- The last link of a pipe robot's arm: its tip shows a defect on the pipe's wall.
- Turns ±90° on a micro servo's disc horn: Ø15, two M2 threads on a Ø10 circle, and an M2 cap screw with a 3.8 mm head in the middle.
- The horn's axis lies 97.5 mm from the head's turning axis; the horn's face is 42.5 mm to one side. The farthest wall is 185 mm from the turning axis.
- Carries a 20 g marker at the tip; the servo stalls at 0.2 N·m. The shoulder servo swings the whole arm sideways about an axis 45 mm behind the horn's, and stalls at 1.32 N·m.
- Cool, damp air. 10 a year.

Reach sets the length. With the pointer square to the wall, 97.5 + 85 = 182.5 mm, and the sideways offset brings the tip to about 188 mm from the turning axis. So 85 mm touches the farthest wall with about 3 mm in hand.

The elbow servo's load is small. If the tip jams and the servo stalls, the tip sees 200 / 85 = 2.4 N. The weakest section, 65 mm out and 5.4 wide, then bears 2.4 × 20 / (4 × 5.4² / 6) = 2.5 MPa. I therefore print it flat and solid in PLA, 4 mm thick, which is stiff and cheap to replace when a surveyor breaks one. It will break if the tip, square to the wall, catches sideways while the shoulder turns: 1320 / 45 = 29 N then bends it across its 4 mm, with 29 × 77.5 / (13 × 4² / 6) = 65 MPa at the horn's edge, over PLA's 50 to 60 MPa. So the tip must be drawn off the wall before the shoulder turns.

It tapers from 14 mm at the horn to a 3 mm round tip, so that it points clearly and keeps its weight near the servo. A Ø16 disc covers the horn. Two 2.4 mm holes take the M2 screws, and a 4.4 mm hole clears the head of the horn's own screw.

The model, in build123d:

```python
"""Pointer."""

from math import cos, radians, sin
from build123d import *

CLEAR = {2: 2.4, 2.5: 2.9, 3: 3.4, 4: 4.4}  # clearance holes
MICRO_HORN_D = 15
MICRO_CIRCLE = 10
POINTER_L, POINTER_T = 85, 4  # reaches the bottom of the largest bore, 185 from the head's turning axis
CUT = Mode.SUBTRACT
ON_Z = (Align.CENTER, Align.CENTER, Align.MIN)


def rounds(d, start, end, places=((0, 0),), mode=Mode.ADD, on=Plane.XY):
    """Posts or holes square to a plane."""
    with Locations(*[on.location * Pos(x, y, min(start, end)) for x, y in places]):
        Cylinder(d / 2, abs(end - start), align=ON_Z, mode=mode)


def outline(*points, mode=Mode.ADD):
    """A polygon, whichever way round its corners are listed."""
    area = sum(a[0] * b[1] - b[0] * a[1] for a, b in zip(points, points[1:] + points[:1]))
    return Polygon(*(points if area > 0 else points[::-1]), align=None, mode=mode)


def mirrored(half):
    return half + [(x, -y) for x, y in reversed(half)]


def polar(r, angle):
    return r * cos(radians(angle)), r * sin(radians(angle))


def circle_of(d, count, start=0):
    return [polar(d / 2, start + 360 * k / count) for k in range(count)]


with BuildPart() as pointer:
    with BuildSketch():
        Circle(MICRO_HORN_D / 2 + 0.5)
        outline(*mirrored([(0, 7), (POINTER_L - 1.5, 1.5)]))
        with Locations((POINTER_L - 1.5, 0)):
            Circle(1.5)
    extrude(amount=POINTER_T)
    rounds(4.4, 0, POINTER_T, mode=CUT)
    rounds(CLEAR[2], 0, POINTER_T, circle_of(MICRO_CIRCLE, 2), CUT)

result = pointer.part
```
